A wire flyer turns at 3000 rpm round a winding form that must stand still. A fixed sun gear, two equal planets on one shaft in the flyer, and a second sun on the form hold it. This is the planet, used at both ends of the shaft.

- Suns: steel, 30 teeth, module 1.5, 20 degrees. Centre distance 36 mm.
- Datum: outer face of the planet shaft's bearing, a 608. Its inner ring is 12.5 mm across; the outer ring and the flyer's face lie level with it and must not be touched.
- The sun's teeth cover 2 to 11.5 mm from the datum. A wall stands at 11.5 mm.
- The shaft is 8 mm, with a flat 3 mm from its axis, and ends at 10.5 mm. The flats at both ends are in line, and the teeth of both planets must be too.
- Room round the planet: 32 mm diameter.
- Holding torque on the form: 1 N m, an estimate to be tested.
- No grease, as wire runs close by.
- 240 a year.

Two things decide this gear: it must run without grease, and both planets must stand tooth to tooth. PEEK runs dry against the steel suns, even with the planet turning at 3000 × 30 / 18 = 5000 rpm in the flyer.

The 36 mm centre distance gives 18 teeth. The tip diameter is 30 mm, which leaves 1 mm all round in the 32 mm room. The hobbed teeth are 9 mm wide, from 2 to 11 mm, so their whole width meets the sun and 0.5 mm stays free at the wall.

A torque of 1 N m puts 1000 / 22.5 = 44 N on a tooth. With a form factor of 0.31 the root sees 44 / (9 × 1.5 × 0.31) = 11 MPa, which is low for PEEK.

The 7.95 mm bore presses onto the shaft, and its broached flat carries the torque. One tooth is centred on that flat, so the same gear turned round at the other end lines up. A 12 mm hub, 2 mm long, touches only the bearing's inner ring.

The part in CadQuery (millimetres):

```python
"""Planet gear."""

import math
import cadquery as cq

MODULE = 1.5
PLANET_TEETH = 18


def polar(radius, degrees):
    return radius * math.cos(math.radians(degrees)), radius * math.sin(math.radians(degrees))


def gear(teeth, span):
    """Involute teeth of 20 degrees about z, with a tooth on x and 0.1 of backlash in the pair."""
    pitch = MODULE * teeth / 2
    base, tip, root = pitch * math.cos(math.radians(20)), pitch + MODULE, pitch - 1.25 * MODULE

    def involute(r):
        return math.tan(math.acos(base / r)) - math.acos(base / r)

    def flank(r, middle, side):
        return polar(r, middle + side * math.degrees(math.pi / 2 / teeth - 0.025 / pitch + involute(pitch) - involute(max(r, base))))

    low, step = max(base, root), 360 / teeth
    radii = [low + (tip - low) * share for share in (0, 0.15, 0.5, 1)]
    profile = cq.Workplane("XY", origin=(0, 0, span[0])).moveTo(*flank(root, 0, -1))
    for middle in (step * k for k in range(teeth)):
        if root < base:
            profile = profile.lineTo(*flank(base, middle, -1))
        profile = (
            profile
            .spline([flank(r, middle, -1) for r in radii[1:]], includeCurrent=True)
            .threePointArc(polar(tip, middle), flank(tip, middle, 1))
            .spline([flank(r, middle, 1) for r in radii[-2::-1]], includeCurrent=True)
        )
        if root < base:
            profile = profile.lineTo(*flank(root, middle, 1))
        profile = profile.threePointArc(polar(root, middle + step / 2), flank(root, middle + step, -1))
    return profile.close().extrude(span[1] - span[0])


boss = cq.Workplane("XY").circle(12 / 2).extrude(2)
bore = cq.Workplane("XY").circle(7.95 / 2).extrude(11)
flat = cq.Workplane("XY", origin=(3, 0, 0)).box(1.5, 6, 11, centered=(False, True, False))

result = gear(PLANET_TEETH, (2, 11)).union(boss).cut(bore).union(flat)
```
